On the output of a micro servo in a toy quadcopter sits a gear that swings 54° to tilt the camera 90°. From the servo's nose face, its 2.9 output shaft has a flat 1.0 from the axis between 0.3 and 1.75 and ends there, with a pilot for a 1.4 x 4 screw; the mating acetal wheel, module 0.5, 24 teeth to the circle and 20° pressure angle, lies 16 away, ahead and 13° above level, between 1.85 and 2.95 from the nose. With the camera level the shaft's flat faces aft, and from there the gear's front swings up. The servo stalls at 15 mN·m, the craft's skin allows a radius of about 10.7 ahead and above, but a floor lies 8.3 below the axis, the gear must come off for repairs, and 200,000 a year are needed.

A ratio of 54° to 90° asks for 40 teeth to the circle. A full wheel would strike the floor and is never used, so this is a sector with seven teeth, reaching a radius of 10.5. PA6 is tough and runs well against acetal. It is moulded without slides.

Stalled, the servo puts 15 / 10 = 1.5 N on the teeth, which are 1.1 wide like the mating wheel's. Each tooth is thinned by 0.075 for play.

The hub is 5 across, which leaves a wall of 1.0 round a 3.0 bore. A flat that cleared the shaft's by 0.05 would let the gear turn 2.8° either way before it carried the torque. That is 4.7° at the camera, with only the screw's friction against it, and too loose. So the bore's flat lies 0.90 from the axis, with a lead-in of 0.2 at its mouth; the bore nips the shaft by 1.00 + 1.45 - 0.90 - 1.50 = 0.05, and the gear still pulls off for repairs. The nip draws the gear 0.05 toward its flat, away from the mating wheel, which adds up to 0.04 to the play between the teeth. A web 1.0 thick lies on the shaft's end under the screw's head, so 3.0 of the screw holds in the shaft. The hub begins 0.3 from the nose and doesn't rub on it.

The part in OpenSCAD (millimetres):

```openscad
// Servo gear. Sector on the servo's flatted output, held by a screw.
// The axis is z, and the servo's nose face lies at z = 8.4; with the camera level, x points aft and y up.

$fn = 96;

WALL = 1.0;
RIB_DRAFT = 0.6;
PRESS = 0.1;  // here the bore's play over the shaft's diameter, and how much nearer the axis its flat lies than the shaft's
LEAD_IN = 0.2;  // on the bore's flat, at the hub's mouth
CLEAR_D = 1.6;
WELL_D = 3.2;
MODULE = 0.5;
CAMERA_TEETH = 24;
SERVO_TEETH = 40;
BACKLASH = 0.15;
MESH_ANGLE = -13;
TILT = 90;
GEAR_X = 10.25;
GEAR_W = 1.1;
SERVO_NOSE = 8.4;
SPLINE_D = 2.9;
SPLINE_FLAT = 1.0;
SPLINE_END = GEAR_X - 0.1;
TEETH_USED = floor(TILT * CAMERA_TEETH / 360) + 1;

FLANK_STEPS = 12;
eps = 0.01;

function polar(r, angle) = [r * cos(angle), r * sin(angle)];

// The involute function, in degrees.
function inv(a) = tan(a) * 180 / PI - a;

// The counterbore for a screw's head, from its mouth down to the seat, and the clearance hole beyond.
module well(seat, mouth) {
    r = WELL_D / 2;
    wide = r + (mouth - seat) * tan(RIB_DRAFT);
    end = seat - WALL - 0.1;
    rotate_extrude()
        polygon([[0, mouth], [wide, mouth], [r, seat], [CLEAR_D / 2, seat], [CLEAR_D / 2, end], [0, end]]);
}

// Involute teeth at those angles on a sector with a round hub; 20 degree pressure angle.
module sector(teeth, angles, hub) {
    pitch = MODULE * teeth / 2;
    alpha = 20;
    base = pitch * cos(alpha);
    root = pitch - 1.25 * MODULE;
    tip = pitch + MODULE;

    function half(r) =
        (PI * MODULE / 2 - BACKLASH / 2) / (2 * pitch) * 180 / PI
        + inv(alpha) - inv(acos(min(base / r, 1)));

    radii = [for (k = [0 : FLANK_STEPS]) root + (tip - root) * k / FLANK_STEPS];

    polygon(concat(
        [[0, 0]],
        [for (angle = angles) each concat(
            [for (r = radii) polar(r, angle - half(r))],
            [for (k = [FLANK_STEPS : -1 : 0]) polar(radii[k], angle + half(radii[k]))]
        )]
    ));
    circle(hub);
}

// The hole for the servo's output, from the nose up; its flat nips the shaft's.
module bore(z) {
    flat = SPLINE_FLAT - PRESS;
    reach = 0.3 + LEAD_IN;  // the hub's mouth lies 0.3 from the nose
    intersection() {
        translate([0, 0, z[0]])
            cylinder(h = z[1] - z[0], d = SPLINE_D + PRESS);
        rotate([90, 0, 0])
            linear_extrude(6, center = true)
                polygon([[-3, z[0]], [flat + reach, z[0]], [flat, z[0] + reach], [flat, z[1]], [-3, z[1]]]);
    }
}

difference() {
    union() {
        translate([0, 0, GEAR_X])
            linear_extrude(GEAR_W)
                sector(SERVO_TEETH, [for (k = [0 : TEETH_USED - 1]) MESH_ANGLE + 180 + k * 360 / SERVO_TEETH], 2.8);
        translate([0, 0, SERVO_NOSE + 0.3])
            cylinder(h = GEAR_X - SERVO_NOSE - 0.3 + eps, d = 5);
    }
    bore([SERVO_NOSE, SPLINE_END]);
    well(SPLINE_END + WALL, GEAR_X + GEAR_W + 0.1);
}
```
